Each motor mount of a drone has a signal lamp that the pilot must see from the ground. This piece closes the window in front of it and spreads the light.

Datum: the motor's axis, z up.

- The window is a notch 10.1 mm wide, from z = -11 (open below) to z = 4, in a round wall between radii 35.5 and 38 mm.
- The lamp sits on a circuit board at radius 30, z = -1. The board's edge is at radius 34.
- A lid of 35.3 mm radius slides in from below, up to z = -9, and must pass.
- It may stand out to radius 39.
- Rain and sun; no mechanical load.
- 240 a year.

The window needs a translucent plug that follows a round wall. Pale green PETG lets the light through, and the piece is small enough to print solid.

It is a slice of a ring, 10 mm wide and 15 mm high, which leaves 0.05 mm each side in the notch for glue. A print easily varies by 0.1 mm or more, which can use up that gap, so each lens is tried dry in its notch, and its flat sides are rubbed down on abrasive paper if it binds. The inner face keeps the wall's 35.5 mm radius, so the lid passes with 0.2 mm to spare. The outer face is at 38.3 mm, 0.3 mm proud of the mount, and the lens is thus 2.8 mm thick.

It prints standing on its end. Both curved faces then rise straight from the bed without support, and the layer lines scatter the light a little, which suits a signal lamp.

CAD program (FreeCAD, mm):

```python
"""Lamp lens."""

import FreeCAD as App
import Part
from FreeCAD import Vector

POD_D = 76
POD_LOW = -11
POD_WALL = 2.5
LENS_W, LENS_TOP = 10, 4


def boss(d, z0, z1):
    return Part.makeCylinder(d / 2, abs(z1 - z0), Vector(0, 0, min(z0, z1)))


def pad(x, y, z):
    """A block between two values on each axis."""
    return Part.makeBox(
        abs(x[1] - x[0]), abs(y[1] - y[0]), abs(z[1] - z[0]),
        Vector(min(x), min(y), min(z)),
    )


def across(width, middle=0):
    return middle - width / 2, middle + width / 2


p = boss(POD_D + 0.6, POD_LOW, LENS_TOP)
p = p.cut(boss(POD_D - 2 * POD_WALL, POD_LOW, LENS_TOP))
p = p.common(pad((0, POD_D), across(LENS_W), (POD_LOW, LENS_TOP)))

result = p.removeSplitter()
Part.show(result)
```
